- One of a pair of rollers that hold up the rear run of a toy's track belt, one on each side of a thin ABS frame.
- Measured along the axle from the track's middle plane: frame face at 5.8, belt lugs from 7 to 10.1, axle end at 17, belt edge at 24.
- The belt runs at radius 6, and its lugs reach 2.6 inward from there.
- The steel axle is 3 across. Its last 5 mm are knurled to 3.15 over the crests, and the roller must turn with it.
- The belt bends only 12° here: at most 5.5 N on the pair, at about 280 rpm.
- Dusty floors, no oiling by the user.
- 400,000 a year.

The lugs leave little room. They reach in to a radius of 3.4, so the hub is 5.6 across and clears them by 0.6; it still has a wall of about 1.1 round the axle. The tread starts at 10.5, just past the lugs, and ends at 15.5. That is enough for under 3 N a roller.

The hub's end runs against the frame with 0.3 of play, so I mould the roller in acetal, which slides well on ABS. The bore first guides the knurl freely, then narrows to 2.95 over the last 5 mm, where the crests bite. It is closed beyond the axle's end.

Outside the tread, an open ring with a 1.3 wall carries the roller's face out to 23.5, just inside the belt's edge. All faces draw along the axle, so a plain two-plate mould makes it.

The part in OpenSCAD (millimetres):

```openscad
// Carrier roller.

$fn = 96;

WALL = 1.8;
FINE_DRAFT = 0.6;                       // ribs, bores and treads
LEAD_IN = 0.4;
ROLLER_R = 6;
END_PLAY = 0.3;
FRAME_HALF = 5.8;
HUB_FROM = FRAME_HALF + END_PLAY;
TREAD_FROM = 10.5;
AXLE_L = 34;
AXLE_KNURL = 5;
AXLE_GRIP = 2.95;
AXLE_CREST = 3.15;                      // over the crests of the axle's knurl
SMALL_TO = 15.5;
RING_WALL = 1.3;
ROLLER_HUB_D = 5.6;
ROLLER_RING_R = 4.7;
ROLLER_TO = 23.5;
eps = 0.01;

function lean(height) = abs(height) * tan(FINE_DRAFT);

// The radius of a tread at z, less its draft.
function tread(radius, z) = radius - lean(z - TREAD_FROM);

// A body of revolution about an upright axis from [radius, z] corners.
module turned(profile) {
    rotate_extrude() polygon(profile);
}

// A hub whose end runs against the frame.
module idler_hub(to, d) {
    turned([
        [0, HUB_FROM],
        [d / 2 - lean(to - HUB_FROM), HUB_FROM],
        [d / 2, to],
        [d / 2, to + eps],
        [0, to + eps]
    ]);
}

// A drafted guide, then a straight seat for the axle's knurl.
module axle_bore() {
    end = AXLE_L / 2;
    seat = AXLE_L / 2 - AXLE_KNURL;
    guide = AXLE_CREST / 2 + 0.02;
    mouth = guide + lean(seat - HUB_FROM);
    turned([
        [0, HUB_FROM - eps],
        [mouth + LEAD_IN, HUB_FROM - eps],
        [mouth + LEAD_IN, HUB_FROM],
        [mouth, HUB_FROM + LEAD_IN],
        [guide, seat - LEAD_IN],
        [AXLE_GRIP / 2, seat],
        [AXLE_GRIP / 2, end],
        [0, end]
    ]);
}

// Holds up the belt's rear run; its slim hub lets the lugs pass.
module carrier_roller() {
    under = SMALL_TO - WALL;
    inner = ROLLER_R - RING_WALL;
    bore = ROLLER_RING_R - RING_WALL;
    floor_z = AXLE_L / 2 + 1.4;
    difference() {
        union() {
            turned([
                [0, under],
                [tread(inner, under), under],
                [inner, TREAD_FROM],
                [ROLLER_R, TREAD_FROM],
                [tread(ROLLER_R, SMALL_TO), SMALL_TO - LEAD_IN],
                [ROLLER_R - LEAD_IN, SMALL_TO],
                [ROLLER_RING_R + 0.1, SMALL_TO],
                [ROLLER_RING_R, ROLLER_TO],
                [bore, ROLLER_TO],
                [bore - 0.1, floor_z],
                [0, floor_z]
            ]);
            idler_hub(under, ROLLER_HUB_D);
        }
        axle_bore();
    }
}

carrier_roller();
```
